A small air cylinder stands on two brackets, and this is the one at its rod end. The cylinder's cover bears on the bracket's rear face, the datum, and a threaded boss of 26 mm diameter passes through. A nut, 32 mm across flats, clamps from the front.

The frame's flat lies 28 mm from the cylinder's axis. Its two M6 threads are 20 mm ahead of the datum and 40 mm apart, with a 4 mm pin hole midway. The rod's nut and flag move along the axis ahead of the boss, within 16 mm of it on the frame's side. The cylinder pushes with up to 804 N, shared by the two brackets, so allow 402 N along the axis. Oil and coolant are about. 300 a year.

An angle with a few holes is a sheet job: 3 mm DC01, laser cut, bent once and plated against coolant.

The load of 402 N acts on the axis, 25 mm from the sole's upper face. Across the full 55 mm width at the bend, that gives 402 x 25 / (55 x 3² / 6) = 122 MPa, under the 140 MPa that I count on for this steel. The width therefore stays at 55 mm from the sole to beyond the bend, and only then tapers to 27 mm at the top.

The eye is 26.3 mm, so the boss drops in and the nut's clamping does the holding. The upright reaches 19 mm past the axis, which backs the nut right to its corners.

The sole is 28 mm long and points toward the rod end. Its 6.8 mm holes give the M6 screws 0.4 mm each way for lining up, and a 4 mm hole takes the pin.

The part in CadQuery (millimetres):

```python
"""Front foot: origin where the cylinder's axis meets the datum; the rod end lies toward -x, the frame toward +y."""

import cadquery as cq

AXIS_Z = 28  # from the frame's flat to the cylinder's axis, here along y
BOSS_M = 26
FOOT_T = 3
FOOT_W, FOOT_L, FOOT_BEND, FOOT_CORNER = 55, 28, 2, 4
FOOT_TOP, FOOT_TOP_W, FOOT_TOP_R, FOOT_SHOULDER = 19, 27, 2, 19
FOOT_EYE = BOSS_M + 0.3
FOOT_HOLE_X, FOOT_HOLE_PITCH, FOOT_HOLE_D, FOOT_PIN_D, FOOT_SLOT_W = 20, 40, 6.8, 4, 7.5  # for M6 screws
slotted = False

inner, half = AXIS_Z - FOOT_T, FOOT_W / 2

angle = (
    cq.Workplane("XY")
    .polyline([(0, -FOOT_TOP), (0, AXIS_Z), (-FOOT_L, AXIS_Z), (-FOOT_L, inner), (-FOOT_T, inner), (-FOOT_T, -FOOT_TOP)])
    .close()
    .extrude(half, both=True)
)
angle = angle.edges("|Z").edges(cq.selectors.NearestToPointSelector((0, AXIS_Z, 0))).fillet(FOOT_BEND + FOOT_T)
angle = angle.edges("|Z").edges(cq.selectors.NearestToPointSelector((-FOOT_T, inner, 0))).fillet(FOOT_BEND)
angle = angle.edges("|Y").edges("<X").fillet(FOOT_CORNER)

upright = (
    cq.Workplane("YZ")
    .polyline([(-FOOT_TOP, -FOOT_TOP_W / 2), (FOOT_SHOULDER, -half), (AXIS_Z, -half), (AXIS_Z, half), (FOOT_SHOULDER, half), (-FOOT_TOP, FOOT_TOP_W / 2)])
    .close()
    .extrude(-FOOT_L)
    .edges("|X").edges("<Y").fillet(FOOT_TOP_R)
)
eye = cq.Workplane("YZ").circle(FOOT_EYE / 2).extrude(-FOOT_L)

holes = (
    cq.Workplane("XZ", origin=(-FOOT_HOLE_X, AXIS_Z, 0))
    .circle(FOOT_PIN_D / 2)
    .rarray(1, FOOT_HOLE_PITCH, 1, 2)
    .circle(FOOT_HOLE_D / 2)
    .extrude(FOOT_T)
)
if slotted:
    holes = holes.union(
        cq.Workplane("XZ", origin=(-FOOT_HOLE_X, AXIS_Z, half))
        .slot2D(FOOT_W - FOOT_HOLE_PITCH + FOOT_SLOT_W, FOOT_SLOT_W, 90)
        .extrude(FOOT_T)
    )

result = angle.intersect(upright).cut(eye).cut(holes)
```
